- One of two runners that a 23 kg drone lands on. It must spring back from a hard landing, and be cheap to replace.
- It passes through a holder 64 mm long with an 18.1 mm bore, centred on the leg.
- A 3 mm dowel crosses the holder through the runner's axis, square to the leg, 22 mm from the leg's axis. The leg leans 28° from upright, so the dowel lies 28° off level.
- Rubber caps for 18 mm tube fit its ends and touch the ground about 6 mm in from them.
- The ground contacts must be at least 420 mm apart, so that the aircraft doesn't tip.
- A landing at 1 m/s puts about 460 N on each end.
- Yearly need: 20, plus spares.

This is a beam held in the middle and loaded at both ends, so I use plain tube: sawn to length, drilled once and anodised. It can be replaced in minutes.

At 484 mm long, its caps touch the ground 472 mm apart. The highest bending is at the holder's mouth, 32 mm from the leg: 460 N x 204 mm = 94 N m. An 18 x 1.5 mm tube has a section modulus of 296 mm³, so the stress is 317 MPa. That rules out 6061 and suits 7075, which yields at about 500 MPa. A 1 mm wall would reach 436 MPa, too little margin for an uneven landing.

The only hole is 3.1 mm, straight across, 264 mm from one end. It lets the 3 mm dowel slide through. It sits inside the holder, but 28° off the neutral plane, because the leg leans. The bending stress there is up to 317 MPa x sin 28° = 149 MPa, and 46 MPa more at the hole's edge farther from that plane, 38° off it. A small hole triples the first and doubles the second: 447 + 92 = about 540 MPa at that edge. That is past yield, so a spot there gives in a hard landing, but the tube around it stays elastic and springs back. After such a landing, draw the runner out and look for cracks at the hole.

The part in FreeCAD (millimetres):

```python
"""Skid. It runs along z from one end at z = 0; the leg's axis crosses it at z = 242."""

import FreeCAD as App
import Part
from FreeCAD import Vector

BOND = 0.1  # play of the dowel in its hole
SKID_D = 18
SKID_L = 484
SKID_WALL, SKID_PIN_X = 1.5, 22
STOP_PIN = 3
X = Vector(1, 0, 0)


def rod(at, along, d, length):
    return Part.makeCylinder(d / 2, length, at, along)


def drill(shape, at, along, d, depth):
    return shape.cut(rod(at, along, d, depth))


def tube(d, wall, length):
    outer = Part.makeCylinder(d / 2, length)
    return outer.cut(Part.makeCylinder(d / 2 - wall, length))


p = tube(SKID_D, SKID_WALL, SKID_L)
p = drill(p, Vector(-SKID_D, 0, SKID_L / 2 + SKID_PIN_X), X, STOP_PIN + BOND, 2 * SKID_D)

result = p.removeSplitter()
Part.show(result)
```
